A wheel or winch hub sits on the tapered shaft of a hydraulic motor. We need the nut that draws it on and can't work loose.

- Shaft thread: M20 x 1.5, ending 22 mm beyond the taper's small end, which is the datum.
- Locking: a split pin through the shaft's Ø4.5 cross hole, centred at 14.5 mm.
- Hub: its bore is 31.4 mm wide at the small end. When tight, its face stands 0 to 1.8 mm beyond the datum.
- Washer between hub and nut: Ø44, bore 21, 3.42 mm thick.
- Load: tightened to 200 N·m, which pulls with about 50 kN. The shaft turns either way, with torque peaks of 740 N·m at the hub.
- It is fitted and removed outdoors with an ordinary spanner, and lives in mud from -20 °C.
- Yearly need: 10,000.

The washer bridges a 31.4 mm hole in the hub. A nut 30 mm across flats would press inside that hole and bend the washer, so I take 41 mm, which reaches 4.8 mm past the hole on each side.

Three cuts across the crown make six slots, so a slot meets the pin hole every 60°, or 1.5/6 = 0.25 mm of travel. Their floor is 7.5 mm above the nut's seat. With the hub 1.8 mm proud it lies 12.7 mm from the datum, and 4.0 mm of the pin hole still shows above it. The slots are 5 mm wide for the 4.5 mm hole.

Below the slots the thread is whole. If those 7.5 mm took all the pull, the shear would be 50,000 / (π × 20 × 7.5 × 0.875) = 121 MPa, which C45 bears unhardened.

The nut is sawn from bar, turned, and slotted with a plain cutter. The crown is turned down to 27 mm, so the slots cut only a narrow ring. Yellow zinc protects it from the mud.

The part in OpenSCAD (millimetres):

```openscad
// Slotted nut, crown up. z = 0 is its seat on the washer,
// 3.42 to 5.22 mm beyond the taper's small end.

$fn = 96;

THREAD_D = 20;
NUT_AF = 41;
NUT_HEX = 7;
NUT_H = 12.5;
CROWN_D = 27;
SLOT_W = 5;
SLOT_H = 5;
eps = 0.01;

NUT_CORNER = NUT_AF / cos(30);
TURNED_D = NUT_CORNER + 2;  // clears the hexagon's corners
NUT_BEVEL = (TURNED_D - NUT_AF) / 2 * tan(30);

// A solid of revolution from [diameter, z] corners.
module turned(points) {
    rotate_extrude()
        polygon([for (p = points) [p[0] / 2, p[1]]]);
}

difference() {
    intersection() {
        translate([0, 0, -eps])
            cylinder(d = NUT_CORNER, h = NUT_H + 2 * eps, $fn = 6);
        turned([
            [THREAD_D, 0],
            [NUT_AF, 0],
            [TURNED_D, NUT_BEVEL],
            [TURNED_D, NUT_HEX - NUT_BEVEL],
            [NUT_AF, NUT_HEX],
            [CROWN_D, NUT_HEX],
            [CROWN_D, NUT_H - 0.5],
            [CROWN_D - 1, NUT_H],
            [THREAD_D, NUT_H]
        ]);
    }
    for (k = [0:2])
        rotate([0, 0, 60 * k])
            translate([-NUT_AF / 2, -SLOT_W / 2, NUT_H - SLOT_H])
                cube([NUT_AF, SLOT_W, SLOT_H + eps]);
}
```
